This is the final gear of a robot's forearm roll axis, and the forearm hangs on it through a hollow spindle. Its front face is the datum: it clamps the inner ring of a bearing with a 70 mm bore, while the spindle ends 0.2 mm ahead and offers a 44 mm pilot bore. Eight M6 screws on a 55 mm circle pass from behind into the forearm, and a cable tube of 36.04 mm is pressed in along the axis. A 17-tooth pinion of module 1.25 stands 80 mm away, its teeth 8 to 22 mm behind the datum; the rear 4 mm belong to a toothed plate with a 70 mm bore, only 2 mm thick round it to let in a 0.8 mm retaining ring, and a ring-shaped rib, 9 mm wide and 2.5 high, at 47 mm radius. Four springs, 10 mm thick and 20 long, push plate and gear apart in rotation with 212 N each at 46 mm radius, their axes 2.6 mm inside the gear. Peak torque is 95 N m, in grease; 400 a year.

An 80 mm centre distance at module 1.25 makes 128 teeth, so this wheel has 111, 10 mm wide. It is hobbed in 16MnCr5 and case-hardened. The teeth are thinned by 0.06 mm to allow for distortion; the sprung plate takes up that play.

A 78 mm shoulder in front overlaps the bearing's inner ring and clamps it. A 43.96 mm pilot centres the wheel in the spindle, and a thin O-ring in the face seals the 0.2 mm gap. The eight screws carry 95 N m by friction if each clamps with 95 / (0.0275 × 0.15 × 8) = 2.9 kN.

Behind the teeth, a ground 69.97 mm hub guides the plate, and a groove in it takes a retaining ring. A ring-shaped recess receives the plate's rib, so that the gear supports half of one end of each spring, and the plate half of the other end. The four spring pockets leave only 2.3 mm of web beneath them. Hub and shoulder lie well inside the root circle, so the hob passes clear.

CAD program (CadQuery, mm):

```python
"""J4 wheel. z runs forward along the roll axis; the front face, which is the datum, lies at z = 122."""

import math
import cadquery as cq

SLIP = 0.04
CLAMP_GAP = 0.2
CLEARANCE = {2.5: 2.9, 3: 3.4, 4: 4.5, 5: 5.5, 6: 6.6, 8: 9, 10: 11}
THIN_CORD = 1.5
GROOVE = 2
SQUEEZED = 0.8  # what is left of a seal's thickness once it is fitted
J4_BEARING = (70, 100, 13)
J4_WHEEL_RING = 64
J4_WHEEL = (1.25, 111, 0.05)  # module, teeth, thinned
FACE = 10
GEAR_GAP = 1
J4_SCISSOR = (70, 68.6, 46)  # diameters of the wheel's hub and of the groove in it; radius of the springs' circle
SCISSOR_THICK, SCISSOR_WEB, SCISSOR_PLAY, SCISSOR_RING = 4, 2, 0.03, 0.8  # the plate; what is left of it under the ring; its play on the hub; the ring's thickness
SCISSOR_SPRING = {"outer": 10, "fitted": 20}  # 212 N
SPRING_ANGLES, SPRING_SUNK, SPRING_POCKET, SPRING_TRAVEL = (45, 135, 225, 315), 2.6, (12.4, 3), 0.25  # its middle lies so far in the wheel; width and cutter; how far the plate can follow
SCISSOR_GROOVE = (10, SPRING_SUNK + 0.1)
CASE_FRONT = 115
J4_BEARING_X = 122
J4_BOLT_PCD = 55
J4_PILOT = 44
J4_TUBE_SEAT = 36
EDGE = 0.3

J4_WHEEL_X = CASE_FRONT - GEAR_GAP - FACE
J4_HUB_X = J4_WHEEL_X - SCISSOR_THICK


def polar(radius, angle):
    return (radius * math.cos(math.radians(angle)), radius * math.sin(math.radians(angle)))


def turned_blank():
    """The blank about z, with its edges chamfered and the groove for the retaining ring in its hub."""
    module, teeth, _ = J4_WHEEL
    hub_d, groove_d, _ = J4_SCISSOR
    hub, groove = (hub_d - SCISSOR_PLAY) / 2, groove_d / 2
    tip = module * (teeth + 2) / 2
    shoulder = (J4_BEARING[0] + 8) / 2
    pilot = (J4_PILOT - SLIP) / 2
    bore = J4_TUBE_SEAT / 2
    low = J4_WHEEL_X - SCISSOR_WEB - SCISSOR_RING - 0.2
    high = J4_WHEEL_X - SCISSOR_WEB - 0.1
    front, end = J4_WHEEL_X + FACE, J4_BEARING_X + 4
    profile = [
        (bore + EDGE, J4_HUB_X),
        (hub - EDGE, J4_HUB_X),
        (hub, J4_HUB_X + EDGE),
        (hub, low),
        (groove, low),
        (groove, high),
        (hub, high),
        (hub, J4_WHEEL_X),
        (tip - EDGE, J4_WHEEL_X),
        (tip, J4_WHEEL_X + EDGE),
        (tip, front - EDGE),
        (tip - EDGE, front),
        (shoulder, front),
        (shoulder, J4_BEARING_X - EDGE),
        (shoulder - EDGE, J4_BEARING_X),
        (pilot, J4_BEARING_X),
        (pilot, end - EDGE),
        (pilot - EDGE, end),
        (bore + EDGE, end),
        (bore, end - EDGE),
        (bore, J4_HUB_X + EDGE),
    ]
    return cq.Workplane("XZ").polyline(profile).close().revolve(360, (0, 0, 0), (0, 1, 0))


def tooth_gaps():
    """What the hob takes from a blank: involute gaps of 20 degrees, with a tooth on +x."""
    module, teeth, thinned = J4_WHEEL
    pitch = module * teeth / 2
    base, root, tip = pitch * math.cos(math.radians(20)), pitch - 1.25 * module, pitch + 1.25 * module

    def involute(r):
        a = math.acos(min(base / r, 1))
        return math.tan(a) - a

    def half(r):
        return math.degrees((math.pi + 2 * thinned) * module / (4 * pitch) + involute(r) - involute(pitch))

    foot = max(base, root + 0.3 * module)
    radii = [foot + (tip - foot) * share for share in (0, 0.1, 0.3, 0.6, 1)]
    left, right = [
        [polar(root, side * half(foot) * 0.7), *(polar(r, side * half(r)) for r in radii)]
        for side in (1, -1)
    ]
    gap = (
        cq.Workplane("XY", origin=(0, 0, J4_WHEEL_X))
        .moveTo(*left[0])
        .lineTo(*left[1])
        .spline(left[2:], includeCurrent=True)
        .lineTo(*right[-1])
        .spline(right[-2:0:-1], includeCurrent=True)
        .lineTo(*right[0])
        .close()
        .extrude(FACE)
    )
    cutter = gap.val()
    return gap.newObject([
        cutter.moved(cq.Location((0, 0, 0), (0, 0, 1), (k + 0.5) * 360 / teeth))
        for k in range(teeth)
    ])


J4_WHEEL_HUB = cq.Plane(origin=(0, 0, J4_BEARING_X), xDir=(1, 0, 0), normal=(0, 0, 1))
J4_SCISSOR_FACE = cq.Plane(origin=(0, 0, J4_WHEEL_X), xDir=(1, 0, 0), normal=(0, 0, -1))

# forearm screws
screw_holes = (
    cq.Workplane(J4_WHEEL_HUB)
    .polarArray(J4_BOLT_PCD / 2, 22.5, 360, 8)
    .circle(CLEARANCE[6] / 2)
    .extrude(J4_HUB_X - J4_BEARING_X)
)

# The groove for a thin cord, under a face that stands off by CLAMP_GAP.
seal_r = (J4_WHEEL_RING + THIN_CORD) / 2
seal_groove = (
    cq.Workplane(J4_WHEEL_HUB)
    .circle(seal_r + GROOVE / 2)
    .circle(seal_r - GROOVE / 2)
    .extrude(-(SQUEEZED * THIN_CORD - CLAMP_GAP))
)

# A spring bears on the wheel with one end; each pocket runs on past the end that is free.
springs_r = J4_SCISSOR[2]
wide, cutter_d = SPRING_POCKET
spring_pockets = (
    cq.Workplane(J4_SCISSOR_FACE)
    .polarArray(springs_r, SPRING_ANGLES[0] + math.degrees(SPRING_TRAVEL / 2 / springs_r), 360, len(SPRING_ANGLES))
    .rect(wide, SCISSOR_SPRING["fitted"] + SPRING_TRAVEL)
    .extrude(-(SCISSOR_SPRING["outer"] / 2 + SPRING_SUNK + 0.1))
    .edges("|Z")
    .fillet(cutter_d / 2)
)

# The middle of rib and groove runs through the springs' ends.
rib_r = round(math.hypot(springs_r, SCISSOR_SPRING["fitted"] / 2))
rib_wide, rib_deep = SCISSOR_GROOVE
rib_groove = (
    cq.Workplane(J4_SCISSOR_FACE)
    .circle(rib_r + rib_wide / 2)
    .circle(rib_r - rib_wide / 2)
    .extrude(-rib_deep)
)

result = (
    turned_blank()
    .cut(tooth_gaps())
    .cut(screw_holes)
    .cut(seal_groove)
    .cut(spring_pockets)
    .cut(rib_groove)
)
```
